Two cable looms of a robot meet inside its upper arm. Design the mount that holds their connector and, behind it, the clamp that keeps cable pull off the contacts.

Datum: the connector's middle; x along the cables, toward the clamp.
- Connector: 34 mm long. Its foot is 26 x 106 mm, with M6 screws 90 mm apart across the cables.
- The lines need 39 mm from the connector's end to close into a round bundle.
- Clamp: a bought saddle, 26 mm wide, M6 holes 76 mm apart, bundle centre 27 mm above its foot.
- Arm casting: two bosses, Ø20, with M6 threads at x 40, 38 mm to each side. Their tops lie 30 mm below the bundle's centre.
- All screws are driven from the cover's side; the back is out of reach.
- Pull on the cables: up to 100 N.
- Indoors, closed, may sweat. 150 robots a year, one each.

The heights settle the form. The clamp needs its foot 27 mm below the bundle and the bosses end 30 mm below it, so 3 mm is left: a flat sheet, S235 of 3.04 mm, laser cut with no bends.

The clamp's centre falls at 17 + 39 + 13 = 69 mm, so the plate runs from −13 to 82 mm, flush with both feet, and is 108 mm wide for the connector's 106.

Its own two screws go into the bosses at 40 mm, in the free stretch where the lines close up. There they clear both feet and can be tightened before the connector goes on.

The back can't be reached, so the four other holes are 8.7 mm, for M6 clinch nuts pressed in from below. They miss the bosses.

Cable pull runs along the plate into two M6 screws, which hardly notice 100 N. The corners have a 5 mm radius. The plate is tumbled, as lines lie close over it, and zinc plated.

CAD program (build123d, mm):

```python
"""Root tray."""

from collections import namedtuple
from build123d import *

Thread = namedtuple("Thread", "pitch clear head sink")
M = {3: Thread(0.5, 3.4, 5.5, 6.5), 4: Thread(0.7, 4.5, 7, 8), 5: Thread(0.8, 5.5, 8.5, 10), 6: Thread(1, 6.6, 10, 11), 8: Thread(1.25, 9, 13, 15),
     10: Thread(1.5, 11, 16, 18), 12: Thread(1.75, 13.5, 18, 20), 16: Thread(2, 17.5, 24, 26), 20: Thread(2.5, 22, 30, 33)}


def both_sides(spots):
    return [(u, side * v) for u, v in spots for side in (1, -1)]


SHEET_T = 3.04
CLAMP_W = 26
CLAMP_HOLES = 38
CLINCH_HOLE = 8.7
SADDLE_HOLES = both_sides([(0, CLAMP_HOLES)])
BREAK_L = 34
FAN = 39
BREAK_HOLES, TRAY_HALF, TRAY_CORNER, TRAY_CLAMP = both_sides([(0, 45)]), 54, 5, BREAK_L / 2 + FAN + CLAMP_W / 2
ROOT_TRAY_SCREWS = both_sides([(40, CLAMP_HOLES)])
TRAY_HOLES = BREAK_HOLES + [(TRAY_CLAMP, v) for _, v in SADDLE_HOLES]


def root_tray_blank():
    with BuildSketch() as blank:
        with Locations((TRAY_CLAMP / 2, 0)):
            RectangleRounded(TRAY_CLAMP + CLAMP_W, 2 * TRAY_HALF, TRAY_CORNER)
        with Locations(*TRAY_HOLES):
            Circle(CLINCH_HOLE / 2, mode=Mode.SUBTRACT)
        with Locations(*ROOT_TRAY_SCREWS):
            Circle(M[6].clear / 2, mode=Mode.SUBTRACT)
    return blank.sketch


with BuildPart() as tray:
    extrude(root_tray_blank(), SHEET_T)

result = tray.part
```
